Two infrared stereo cameras watch the floor ahead of a delivery robot, and this part covers them under its screen. It bolts to the front of an upright metal wall with M4 screws 192 mm apart; the middle of that line is the datum. Each camera is 44 x 17 x 11 mm: a case 10 mm thick with its corners rounded by 8 mm, and lenses that stand 1 mm proud. The middle of its back lies 52 mm to the side, 45 mm ahead and 1 mm below the datum, and it looks 45 degrees down and 20 degrees outward. The cameras shouldn't be noticed by guests, yet they must see without distortion. At the wall, door leaves and the screen's cowl leave 220 mm of width, 25 mm above the datum and 35 mm below it; the part may stand 75 mm ahead of the wall. The opening in the leaves themselves is 172 mm wide and ends 26 mm below the datum, or 31 mm in the middle; the cowl's ends 24 mm above the datum. It gets wiped and knocked now and then. 3,000 a year.

A camera behind a curved wall would see a bent picture, and its two lenses would see it bent differently. So the underside of each end lobe is cut to a flat window, square to its camera, 2 mm thick throughout and 0.7 mm clear of it.

The material is polycarbonate that looks black but passes infrared. It hides the cameras, survives knocks, and lets windows and cover be one moulding.

Three lobes follow the two cameras and the middle, 166 mm wide and about 46 mm high, with a chin below that ends flush with the robot's body. The wall is about 2 mm, and up to 2.8 mm on the chin's slanting sides and the shoulders of the end lobes, with its inside corners rounded by 1 mm. Behind the lobes a tail with 1 degree of draft runs 44 mm back to the wall, so the part leaves the mould forward. There, two ears with 4.5 mm holes take the screws, out of sight behind the neighbouring shells.

The part in FreeCAD (millimetres):

```python
"""Camera pod.

The origin is 44 mm ahead of the datum between the screws; the front is toward -y, and z is up.
BODY_ROWS, SCREEN, POD_AT and CAMERA_AT are measured from the robot's own origin, on the floor.
"""

import math
import FreeCAD as App
import Part
from FreeCAD import Vector

SIDES = (1, -1)  # left, right
DRAFT = 1
SCREEN_SLOPE = 25
SCREEN = App.Placement(Vector(0, -40, 1029), App.Rotation(Vector(1, 0, 0), SCREEN_SLOPE))
BODY_ROWS = [
    (-266, 50, 266, 50, 223, 3.8),
    (-269, 150, 269, 150, 226, 3.8),
    (-270, 250, 269, 250, 229, 3.8),
    (-259, 410, 267, 410, 229.5, 3.8),
    (-244, 580, 261, 580, 229.5, 3.8),
    (-229, 720, 254, 730, 229.5, 3.8),
    (-220, 810, 245, 880, 227, 3.8),
    (-213, 848, 190, 975, 223, 3.7),
]
CROWN_ROWS = [
    (-70, -215, 181, 218, 3.5, 3.1),
    (-42, -189, 177, 212, 3.4, 3.1),
    (-20, -166, 162, 203, 3.4, 3.2),
    (-5, -141, 139, 192, 3.5, 3.4),
    (0, -117, 117, 180, 3.6, 3.6),
]
POD_AT = Vector(0, -186, 950)
POD_PROFILE = [(0, 23), (11, 22), (23, 19.5), (38, 21.5), (57, 22.5), (75, 16.5), (83, 0)]
POD_TAIL = 44
POD_WALL = 2
POD_EAR_X = 96
POD_CHIN = [(56, -10), (44, -29, 5)]
CAMERA = (44, 17, 11)
POD_WINDOW_GAP = 0.7
CAMERA_AT = Vector(52, -187, 949)  # the middle of its back
CAMERA_PITCH, CAMERA_YAW = 45, 20  # down at the floor ahead, and outward
CLEAR = {3: 3.4, 4: 4.5, 5: 5.5, 6: 6.6}


def tan(degrees):
    return math.tan(math.radians(degrees))


def both(points):
    """Half an outline, and its mirror image back to the start."""
    return [*points, *((-u, *rest) for u, *rest in reversed(points) if u)]


def figure(points, y):
    """A polygon across the y axis; a third number rounds that corner."""
    corners = [Vector(p[0], y, p[1]) for p in points]
    stops = []
    for i, p in enumerate(points):
        at = corners[i]
        if len(p) == 2:
            stops.append((at,))
            continue
        u = (corners[i - 1] - at).normalize()
        v = (corners[(i + 1) % len(corners)] - at).normalize()
        half = u.getAngle(v) / 2
        reach = p[2] / math.tan(half)
        middle = at + (u + v).normalize() * (p[2] / math.sin(half) - p[2])
        stops.append((at + u * reach, middle, at + v * reach))
    edges = []
    for stop, following in zip(stops, stops[1:] + stops[:1]):
        if len(stop) == 3:
            edges.append(Part.Arc(*stop).toShape())
        edges.append(Part.makeLine(stop[-1], following[0]))
    return Part.Wire(edges)


def spline(points, start, end):
    """The cubic through the points at parameters 0, 1, 2..., with these derivatives at its ends."""
    n = len(points) - 1
    slopes, factors = [start], [0.0]
    for i in range(1, n):
        factor = 1 / (4 - factors[-1])
        slopes.append(((points[i + 1] - points[i - 1]) * 3 - slopes[-1]) * factor)
        factors.append(factor)
    slopes.append(end)
    for i in range(n - 1, 0, -1):
        slopes[i] = slopes[i] - slopes[i + 1] * factors[i]
    after = [p + d * (1 / 3) for p, d in zip(points, slopes)]
    before = [p - d * (1 / 3) for p, d in zip(points, slopes)]
    poles = [points[0], after[0]]
    poles += [before[i] * 2 - after[i - 1] for i in range(1, n)]
    poles += [before[n], points[n]]
    curve = Part.BSplineCurve()
    curve.buildFromPolesMultsKnots(poles, [4] + [1] * (n - 1) + [4], [float(i) for i in range(n + 1)], False, 3)
    return curve.toShape()


def new_edges(shape, *parts):
    """The edges of the fused shape that none of its parts had."""
    old = Part.makeCompound([edge for part in parts for edge in part.Edges if not edge.Degenerated])
    found = []
    for edge in shape.Edges:
        if edge.Degenerated:
            continue
        middle = edge.valueAt((edge.FirstParameter + edge.LastParameter) / 2)
        if Part.Vertex(middle).distToShape(old)[0] > 0.001:
            found.append(edge)
    return found


RING_STEPS = 20


def half_ring(row):
    """Points of a superellipse from its front round the left to its rear, and one more at each end."""
    front, rear, half = Vector(0, *row[0:2]), Vector(0, *row[2:4]), row[4]
    points = []
    for k in range(-1, RING_STEPS + 2):
        s, c = math.sin(math.pi * k / RING_STEPS), math.cos(math.pi * k / RING_STEPS)
        n = row[5] if c > 0 else row[-1]
        q = (abs(s) ** n + abs(c) ** n) ** (-1 / n)
        p = (front + rear) * 0.5 + (front - rear) * (q * c / 2)
        points.append(p + Vector(half * q * s, 0, 0))
    return points


def ring_wire(points, guide):
    ends = [(guide[2] - guide[0]) * 0.5, (guide[-1] - guide[-3]) * 0.5]
    other = [Vector(-p.x, p.y, p.z) for p in reversed(points)]
    return Part.Wire([spline(points, ends[0], ends[1]), spline(other, ends[1], ends[0])])


def lofted(rows, inset, flat_top=False):
    """The solid through the rings, with its surface moved inward by inset."""
    net, wires = [half_ring(row) for row in rows], []
    for i, ring in enumerate(net):
        square = Vector(1, 0, 0).cross(ring[-2] - ring[1]).normalize()
        points = []
        for k in range(1, RING_STEPS + 2):
            along = (ring[k + 1] - ring[k]).normalize() + (ring[k] - ring[k - 1]).normalize()
            rises = [(net[j + 1][k] - net[j][k]).normalize() for j in (i - 1, i) if 0 <= j < len(net) - 1]
            normal = along.cross(sum(rises, Vector())).normalize()
            if flat_top and i == len(net) - 1:
                normal = square
            elif len(rises) == 1:
                lean = normal.dot(square)
                normal = (normal - square * lean) * (1 / (1 - lean ** 2))
            points.append(ring[k] - normal * inset)
        wires.append(ring_wire(points, ring))
    return Part.makeLoft(wires, True, False, False, 8)


def body_rings():
    """The body's and the crown's rings, faired into one even run."""
    rows = [(*row, row[-1]) for row in BODY_ROWS]
    for height, front, rear, *shape in CROWN_ROWS:
        f, r = (SCREEN.multVec(Vector(0, v, height)) for v in (front, rear))
        rows.append((f.y, f.z, r.y, r.z, *shape))
    for _ in range(2):
        mids = [[(u + v) / 2 for u, v in zip(a, b)] for a, b in zip(rows, rows[1:])]
        kept = [[(u + 6 * v + w) / 8 for u, v, w in zip(*three)] for three in zip(rows, rows[1:], rows[2:])]
        rows = [rows[0], *(row for pair in zip(mids, [*kept, rows[-1]]) for row in pair)]
    return rows


def skin(inset=0):
    return lofted(body_rings(), inset, flat_top=True)


def pod_form(inset=0, tail=POD_TAIL):
    end = POD_PROFILE[-1][0]
    half = [(x * (end - inset) / end, r - inset if r else 0) for x, r in POD_PROFILE]
    line = [(-x, r) for x, r in half[:0:-1]] + half

    def arch(y, way, wider=1, higher=1):
        points = [Vector(x * wider, y, way * r * higher) for x, r in line]
        return spline(points, Vector(0, 0, way * 24), Vector(0, 0, -way * 24))

    top = arch(0, 1)
    axis = Part.makeLine(Vector(end - inset, 0, 0), Vector(inset - end, 0, 0))
    nose = Part.Face(Part.Wire([top, axis])).revolve(Vector(0, 0, 0), Vector(1, 0, 0), 180)
    growth = [1 + tail * tan(DRAFT) / size for size in (end, POD_PROFILE[2][1])]
    rims = [Part.Wire([top, arch(0, -1)]), Part.Wire([arch(tail, way, *growth) for way in SIDES])]
    return nose.fuse(Part.makeLoft(rims, True, True))


CAMERAS = [
    App.Placement(
        Vector(s * CAMERA_AT.x, CAMERA_AT.y, CAMERA_AT.z),
        App.Rotation(Vector(0, 0, 1), s * CAMERA_YAW) * App.Rotation(Vector(1, 0, 0), 90 + CAMERA_PITCH),
    )
    for s in SIDES
]
POD_WINDOWS = [
    App.Placement(POD_AT * -1, App.Rotation())
    * camera
    * App.Placement(Vector(0, 0, CAMERA[2] + POD_WINDOW_GAP + POD_WALL), App.Rotation())
    for camera in CAMERAS
]


def pod_chin(inset=0, tail=POD_TAIL):
    wires = []
    for y, grow in ((-20, -inset), (tail, (tail + 20) * tan(DRAFT) - inset)):
        wires.append(figure(both([(x + grow, z - grow, *(v + grow for v in r)) for x, z, *r in POD_CHIN]), y))
    return Part.makeLoft(wires, True, True)


def lobes_and_chin(inset=0, tail=POD_TAIL):
    lobes = pod_form(inset, tail)
    for window in POD_WINDOWS:
        beyond = Part.makeBox(200, 200, 100, Vector(-100, -100, -inset))
        lobes = lobes.cut(beyond.transformed(window.toMatrix()))
    chin = pod_chin(inset, tail).common(skin(inset).translated(POD_AT * -1))
    return lobes.Solids[0], chin.Solids[0]


def pod_room():
    lobes, chin = lobes_and_chin(POD_WALL, POD_TAIL + 1)
    rims = []
    for window in POD_WINDOWS:
        normal = window.Rotation.multVec(Vector(0, 0, 1))
        for face in lobes.Faces:
            if isinstance(face.Surface, Part.Plane) and abs(face.Surface.Axis.dot(normal)) > 0.99999:
                rims += face.Edges
    sill = []
    for edge in chin.Edges:
        c = edge.CenterOfMass
        if c.y < POD_TAIL / 4 and c.z < POD_CHIN[0][1] and abs(c.x) > 0.1:
            sill.append(edge)
    return lobes.makeFillet(POD_WALL / 2, rims).fuse(chin.makeFillet(POD_WALL / 2, sill))


lobes, chin = lobes_and_chin()
pod = lobes.fuse(chin).removeSplitter()
pod = pod.makeFillet(POD_WALL / 2, new_edges(pod, lobes, chin))

x, y, r = POD_EAR_X, POD_TAIL, 7
slot = Part.Wire([
    Part.makeLine(Vector(-x, y, -r), Vector(x, y, -r)),
    Part.Arc(Vector(x, y, -r), Vector(x + r, y, 0), Vector(x, y, r)).toShape(),
    Part.makeLine(Vector(x, y, r), Vector(-x, y, r)),
    Part.Arc(Vector(-x, y, r), Vector(-x - r, y, 0), Vector(-x, y, -r)).toShape(),
])
ears = Part.Face(slot).extrude(Vector(0, -POD_WALL, 0))
for s in SIDES:
    ears = ears.cut(Part.makeCylinder(CLEAR[4] / 2, POD_WALL, Vector(s * x, y - POD_WALL, 0), Vector(0, 1, 0)))

eared = pod.fuse(ears).removeSplitter()
roots = [edge for edge in new_edges(eared, pod, ears) if edge.CenterOfMass.y < POD_TAIL - 1.5]
pod = eared.makeFillet(POD_WALL / 2, roots)
pod = pod.cut(pod_room())

result = pod
Part.show(result)
```
